In a garden blower vacuum, leaves and stalks stream straight at the end of the motor's shaft. This part covers that end, so that nothing winds round the thread, and locks the fan in place.

- Shaft: M8 x 1.25, turning at up to 15,000 rpm. It ends 1 mm below the front face of the fan's hub.
- Hub: front face 20.6 mm across, with a round cup 14 mm wide at the mouth, 13.6 at the floor and 11.5 mm deep round the shaft.
- The assembler tightens it from the front with the 13 mm socket used for M8 nuts, while the fan is held.
- It is struck by twigs and grit, outdoors.
- Needed: 150,000 a year.

The thread is hidden inside the cup, so the cap gets a plug that reaches down to it. The plug is 13 mm across and 10.5 mm long, which leaves 1 mm to the cup's floor, so the brim seats first. It engages 9.5 mm of the shaft's thread, more than seven turns. The M8 thread is cut 12 mm deep and the drilled hole goes deeper, so the shaft never bottoms.

Glass-filled nylon takes a tapped thread and the blows of twigs, and adds little mass to the spinning end. The blank is moulded with a cored hole, which is then drilled to size and tapped.

Outside, a round brim 2 mm thick covers the hub's face. From it rises a 13 mm hexagon, cut by a dome so that stalks slide off. About 4 mm of each flat is left for the socket.

CAD program (FreeCAD, mm):

```python
"""Guide cap. Screwed on the shaft's end, it locks the fan and keeps stalks from winding round the thread."""

import math
import FreeCAD as App
import Part
from FreeCAD import Vector

SHAFT_D = 8
HUB_R = 10.5
CUP_R = 7
CAP_PLUG, CAP_H, CAP_THREAD, CAP_HOLE, TAP_DRILL = 10.5, 8, 12, 14, 6.8
CAP_AF, CAP_BRIM = 13, 2  # the cap's hexagon takes the socket of an M8 nut, and stands on a round brim

Z_AXIS = Vector(0, 0, 1)


def turned(wire):
    return Part.Face(wire).revolve(Vector(0, 0, 0), Z_AXIS, 360)


def polyline(points):
    """Closed outline in the XZ plane."""
    corners = [Vector(x, 0, z) for x, z in points]
    return Part.makePolygon(corners + corners[:1])


def cap_outside():
    # plug and brim
    plug = turned(polyline([(0, -CAP_PLUG), (CUP_R - 0.5, -CAP_PLUG), (CUP_R - 0.3, 0), (HUB_R - 0.2, 0), (HUB_R - 0.25, CAP_BRIM), (0, CAP_BRIM)]))
    # dome
    start, end = Vector(HUB_R - 0.25, 0, CAP_BRIM), Vector(2, 0, CAP_H)
    chord = end - start
    sagitta = HUB_R - math.sqrt(HUB_R**2 - (chord.Length / 2) ** 2)
    middle = (start + end) * 0.5 + Vector(chord.z, 0, -chord.x).normalize() * sagitta
    bottom, top = Vector(0, 0, CAP_BRIM), Vector(0, 0, CAP_H)
    dome = turned(
        Part.Wire(
            [
                Part.LineSegment(bottom, start).toShape(),
                Part.Arc(start, middle, end).toShape(),
                Part.LineSegment(end, top).toShape(),
                Part.LineSegment(top, bottom).toShape(),
            ]
        )
    )
    # each pair of opposite flats leans in by 0.75 degrees
    low = CAP_AF / 2
    high = low - CAP_H * math.tan(math.radians(0.75))
    section = [
        Vector(-HUB_R, -low, CAP_BRIM),
        Vector(-HUB_R, low, CAP_BRIM),
        Vector(-HUB_R, high, CAP_BRIM + CAP_H),
        Vector(-HUB_R, -high, CAP_BRIM + CAP_H),
    ]
    flats = Part.Face(Part.makePolygon(section + section[:1])).extrude(Vector(2 * HUB_R, 0, 0))
    hexagon = dome
    for angle in (0, 60, 120):
        hexagon = hexagon.common(flats.rotated(Vector(0, 0, 0), Z_AXIS, angle))
    return plug.fuse(hexagon)


bore = turned(
    polyline([(0, 0), (SHAFT_D / 2, 0), (SHAFT_D / 2, CAP_THREAD), (TAP_DRILL / 2, CAP_THREAD), (TAP_DRILL / 2, CAP_HOLE), (0, CAP_HOLE + 0.3 * TAP_DRILL)])
).translated(Vector(0, 0, -CAP_PLUG))

result = cap_outside().cut(bore)
Part.show(result)
```
